Where each finger's air drive starts, on the back of a glove, a bellows and its supply tube need a firm stand. Datum: the cloth that it stands on. The air line runs 9 mm above it.

In front, the bellows' 10 mm shoulder pushes back on your part with 13 N; its 6 mm neck goes on through into the tube. The tube is 8 mm across, is slid in from behind, and has a 9.4 mm collar 21.9 mm from its front end. Under suction, 9 N pulls it forward, and your part must stop it. A webbing patch, 17 mm long and 14 wide, is sewn across its base, centred 10.5 mm behind the tube's front end, after the base has been tacked down there with thread. The hand under it sweats. Expect to make 100,000 a year.

A strip of annealed stainless 304, 0.8 mm thick, blanked and bent into a U in a progressive die, gives both supports and the base in one piece, and stands up to sweat. Stainless 420 wouldn't: it resists rust well only once it is hardened, and in the soft state that these bends need, the salt pits it.

The eyes are 22 mm apart. The tube's collar rests on the rear one, which stops it under suction, and its front end stays 0.1 mm short of the front one. The front hole is 6.6 mm: it passes the neck but still carries the shoulder. The rear one is 8.4 mm, so the tube slides in and its collar doesn't follow.

The legs are 8 mm wide. At the foot of the front one, 13 N x 9 mm over 0.85 mm³ is 137 MPa, a third under the 205 that annealed 304 bears at least. The base runs back from that leg, so the push presses it into the cloth. Between the bends, of 1.2 mm inside radius, it has nearly 19 mm of flat for the patch, with a 2.5 mm hole for the thread.

CAD program (OpenSCAD, mm):

```openscad
// Base bracket.

$fn = 96;

CHAIN_Z = 18;  // the line of a finger's bellows
CLOTH = 2;  // neoprene faced with knit
BACK_Z = 7;
STRIP = 0.8;  // annealed stainless 304, against sweat
BEND_R = 1.2;
FOOT_W = 8;
// the front eye passes the bellows' neck; the wide one, at the rear, takes the supply tube
EYE_D = 11.6;
EYE_HOLE = 6.6;
WIDE_EYE_HOLE = 8.4;
TACK_HOLE = 2.5;
BASE_SPAN = 22;

height = CHAIN_Z - BACK_Z - CLOTH;
eps = 0.01;

function arc(c, r, from, to, n = 24) =
    [for (i = [0:n]) let (a = from + (to - from) * i / n) c + r * [cos(a), sin(a)]];

// An eye at x = 0 on a leg, and a foot toward +x.
module upright(foot, height, hole = EYE_HOLE) {
    bend = [STRIP / 2 + BEND_R, STRIP + BEND_R];
    difference() {
        union() {
            rotate([90, 0, 0])
                linear_extrude(FOOT_W, center = true)
                    polygon(concat(
                        arc(bend, BEND_R + STRIP, 180, 270),
                        [[foot, 0], [foot, STRIP]],
                        arc(bend, BEND_R, 270, 180),
                        [[STRIP / 2, height], [-STRIP / 2, height]]
                    ));
            translate([0, 0, height])
                rotate([0, 90, 0])
                    cylinder(d = EYE_D, h = STRIP, center = true);
        }
        translate([0, 0, height])
            rotate([0, 90, 0])
                cylinder(d = hole, h = STRIP + 2 * eps, center = true);
    }
}

module bracket(span, height, rear_hole = EYE_HOLE) {
    difference() {
        union() {
            translate([-span / 2, 0, 0])
                upright(span / 2, height, rear_hole);
            mirror([1, 0, 0])
                translate([-span / 2, 0, 0])
                    upright(span / 2, height);
        }
        translate([0, 0, -eps])
            cylinder(d = TACK_HOLE, h = STRIP + 2 * eps);
    }
}

bracket(BASE_SPAN, height, WIDE_EYE_HOLE);
```
